A robot's tool flange to ISO 9409-1-80-6-M8 has to carry a grinding head at a distance, and this piece stays on the flange as the lower half of the spacer. Taking the flange's face as zero, it mates there with a 100 mm pilot that is free for 7 mm, six M8 threads on an 80 mm circle and an 8 mm dowel on the same circle that stands 8 mm proud; at +26 mm it meets a 60 mm round foot with a 26 mm spigot 9 mm long, four M8 screws on a 44 mm circle and an 8 mm dowel at 22 mm. The foot widens to 96 mm at +34 mm, and M6 screw heads 6 mm high under it need 20 mm for a key; 178 N m of twist and 40 N m of bending act, and 300 a year are made.

The key room sets the shape: a wide disc on the flange, then a slim neck. The disc ends at +8 mm, which leaves exactly 20 mm below the screw heads at +28 mm. An M8 x 20 screw still gets 12 mm of thread in the flange.

A 126 mm rim reaches 6 mm down round the flange's pilot and centres the piece. The neck is 60 mm, with a 26 mm bore for the foot's spigot and four M8 threads 16 mm deep. At about 17 kN each, those screws hold 4 × 17,000 × 0.15 × 0.022 = 224 N m, above the 178 N m of twist.

As pilots do the centring, both dowels stand in slots drawn out along the radius, so they only clock the piece and can't fight the fit.

It is turned from a 6061 billet and drilled on the mill. A 5 mm hole in the neck takes a pin spanner, and anodising protects the surface.

The model, in FreeCAD:

```python
"""Adapter disc. z runs outward from the robot's axis 5, so the flange's face, the brief's zero, is at z = 139."""

import math
import FreeCAD as App
import Part
from FreeCAD import Vector

FLANGE_Z = 139  # axis 5 to the tool face
PLAY = 0.03

# M8
PITCH = 1.25
CLEARANCE = 9
CORE = 6.8
POINT = math.tan(math.radians(20))  # of a 140 degree drill


def polar(r, degrees):
    return r * math.cos(math.radians(degrees)), r * math.sin(math.radians(degrees))


def ring_of(d, count, start=0):
    return [polar(d / 2, start + 360 * k / count) for k in range(count)]


def turned(profile):
    """A solid of revolution about z, from (radius, z) corners."""
    points = [Vector(r, 0, z) for r, z in profile]
    section = Part.Face(Part.makePolygon(points + points[:1]))
    return section.revolve(Vector(0, 0, 0), Vector(0, 0, 1), 360)


def dowel_slot(z, spot, d, depth):
    """The pilot centres the piece and the dowel only clocks it, so its hole is drawn out 0.5 toward the axis and away."""
    r, angle = math.hypot(*spot), math.degrees(math.atan2(spot[1], spot[0]))
    w = (d + PLAY) / 2
    near, far = r - 0.5, r + 0.5
    a, b = Vector(near, -w, z), Vector(far, -w, z)
    c, e = Vector(far, w, z), Vector(near, w, z)
    outline = Part.Wire([
        Part.LineSegment(a, b).toShape(),
        Part.Arc(b, Vector(far + w, 0, z), c).toShape(),
        Part.LineSegment(c, e).toShape(),
        Part.Arc(e, Vector(near - w, 0, z), a).toShape(),
    ])
    slot = Part.Face(outline).extrude(Vector(0, 0, -depth))
    return slot.rotated(Vector(0, 0, 0), Vector(0, 0, 1), angle)


def screw_hole(z, spot, depth):
    return Part.makeCylinder(CLEARANCE / 2, depth, Vector(*spot, z - depth))


def tapped(z, spot, m, depth):
    """Threaded hole; the tap drill goes three pitches further."""
    deep = depth + 3 * PITCH
    hole = turned([
        (0, 0), (m / 2, 0), (m / 2, -depth),
        (CORE / 2, -depth), (CORE / 2, -deep), (0, -deep - CORE / 2 * POINT),
    ])
    return hole.translated(Vector(*spot, z))


def lead(d, z0, z1, first=0, last=0):
    """One diameter from z0 to z1, with 45 degree chamfers at its ends: negative on a shaft, positive in a bore."""
    r = d / 2
    start = [(r + first, z0), (r, z0 + abs(first))] if first else [(r, z0)]
    end = [(r, z1 - abs(last)), (r + last, z1)] if last else [(r, z1)]
    return start + end


ISO_PILOT = 100
ISO_SPOTS = ring_of(80, 6)
ISO_DOWEL = polar(40, 30)
ISO_DEEP = 6
DISC_TOP = 147
NECK_SEAM = 165
NECK_D = 60
NECK_PILOT = 26
NECK_SPOTS = ring_of(44, 4, 45)
HEAD_DOWEL = (22, 0)

outside = lead(126, FLANGE_Z - ISO_DEEP, DISC_TOP, -1, -1) + lead(NECK_D, DISC_TOP, NECK_SEAM, 0, -0.5)
inside = lead(ISO_PILOT, FLANGE_Z - ISO_DEEP, FLANGE_Z, 0.5) + lead(NECK_PILOT, FLANGE_Z, NECK_SEAM, 0.5, 1)
disc = turned(outside + inside[::-1])

# flange screws
holes = [screw_hole(DISC_TOP, spot, 9) for spot in ISO_SPOTS]

# slot for the flange dowel
holes.append(dowel_slot(DISC_TOP, ISO_DOWEL, 8, DISC_TOP - FLANGE_Z + 0.5))

# slot for the head dowel
holes.append(dowel_slot(NECK_SEAM, HEAD_DOWEL, 8, 9))

# neck screws
holes += [tapped(NECK_SEAM, spot, 8, 16) for spot in NECK_SPOTS]

# hole for a pin spanner, 6 deep from the side of the neck; the cutter stands 1 proud
spanner = turned([(0, 1), (2.5, 1), (2.5, -6), (0, -6 - 2.5 * POINT)])
spanner.Placement = App.Placement(Vector(0, NECK_D / 2, NECK_SEAM - 6), App.Rotation(Vector(1, 0, 0), -90))
holes.append(spanner)

result = disc.cut(holes)
Part.show(result)
```
